Please design the leading blade of a squeegee, the one that water and crumbs must get past on their way to the suction chamber behind it. The trailing blade does the wiping.

It hangs in a metal bar 466 mm long whose underside is 17 mm above the floor. The slot in that bar has a neck 3.4 mm wide up to 19.5 mm above the floor, and above it a head 6.4 mm wide up to 23.5 mm. The blade slides in from one end, and a screw pinches its top there. The chamber is emptied through a 29 mm bore. Crumbs up to about 10 mm should pass. Both blades together press on the floor with 35 N, and the blade drags over it at 0.8 m/s in water with detergent and ozone. One per machine, 2,000 machines a year, plus spares.

Ozone cracks natural rubber, so I choose EPDM. The blade is 3 mm thick with a bead 6 mm wide and 3.8 mm high along its top, which leaves 0.2 mm of play in the slot for sliding. Seventeen millimetres hang free below the bar and can bend back over bumps.

Eight notches in the lower edge let air, water and crumbs through. Each is 12 mm wide and 11 mm high, so a 10 mm crumb passes. Together they open about 1,000 mm², against 660 mm² for the suction bore, so they don't choke the flow. Rubber stands between them at an even pitch of 58 mm and keeps the bar's front off the floor. The notches' upper corners have 3 mm radii, since a sharp one would start a tear.

I compression mould it flat, with bead and notches formed in the one tool.

CAD program (CadQuery, mm):

```python
"""Front blade."""

import cadquery as cq

CARRIER = (466, 52)
BLADE_T = 3
BEAD = 6
BEAD_Z = (19.5, 23.5)
BLADE_PLAY = 0.2
NOTCHES, NOTCH = 8, (12, 11)


def make_rear_blade():
    bead = (
        cq.Workplane("XY", origin=(0, 0, BEAD_Z[0]))
        .box(CARRIER[0], BEAD, BEAD_Z[1] - BLADE_PLAY - BEAD_Z[0], centered=(True, True, False))
        .edges("|X")
        .fillet(0.5)
    )
    return (
        cq.Workplane("XY")
        .box(CARRIER[0], BLADE_T, BEAD_Z[0], centered=(True, True, False))
        .union(bead)
    )


# the notches let air, water and sweepings into the duct
notches = (
    cq.Workplane("XZ")
    .rarray(CARRIER[0] / NOTCHES, 1, NOTCHES, 1)
    .rect(NOTCH[0], 2 * NOTCH[1])
    .extrude(BLADE_T, both=True)
    .edges("|Y")
    .fillet(3)
)

result = make_rear_blade().cut(notches)
```
